We need the cross plates inside the box girders of a router bed. They hold the girder square and prop its outer wall.

- Inside the girder, the walls stand 280 apart, and floor and top plates 600 apart.
- The floor and the inner wall can be reached for welding. The outer wall and the top plate close the box later and only touch the cross plate.
- A guide rail is mounted outside the outer wall, centred 477 above the floor plate. It can push the wall inward with 4.9 kN.
- The bed is stress-relieved in a furnace and then painted, so air must pass from bay to bay.
- The whole machine has a mass limit, and 16 of these go into each one: 1,280 a year.

The plate has to fill 280 x 600 to hold the walls apart, so the free choices are its thickness and how much of its middle can go. I laser-cut it from 9.53 mm S235, which welds to floor and inner wall and needs no tooling.

A window of 140 x 380 with 50 mm corners lets air through and removes 3.8 kg, about 61 kg over the 16 plates. It leaves strips 70 wide at the sides and 110 at top and bottom.

The strip behind the outer wall is the weak place. With 4.9 kN at the worst point of its 380 mm length, it sees 0.148 x 4,900 x 380 / (9.53 x 70² / 6) = 35 MPa, far below the steel's 235. The outline is symmetrical, so the plate can't be fitted the wrong way round.

The part in OpenSCAD (millimetres):

```openscad
// Girder rib.

$fn = 96;

PLATE_10 = 9.53;
BED_LOW = 55;
BED_TOP = 680;
BED_H = BED_TOP - BED_LOW;
GIRDER_IN = 280;
GIRDER_TOP_T = 15;
GIRDER_FLOOR_T = 10;
RIB_H = BED_H - GIRDER_TOP_T - GIRDER_FLOOR_T;
RIB_WINDOW = [140, 380];

// Round-cornered openings, to be cut from a sketch.
module windows(points, width, height, corner) {
    for (p = points)
        translate(p)
            offset(r = corner)
                square([width - 2 * corner, height - 2 * corner], center = true);
}

rotate([90, 0, 90])
    linear_extrude(height = PLATE_10, center = true)
        difference() {
            square([GIRDER_IN, RIB_H], center = true);
            windows([[0, 0]], RIB_WINDOW[0], RIB_WINDOW[1], 50);
        }
```
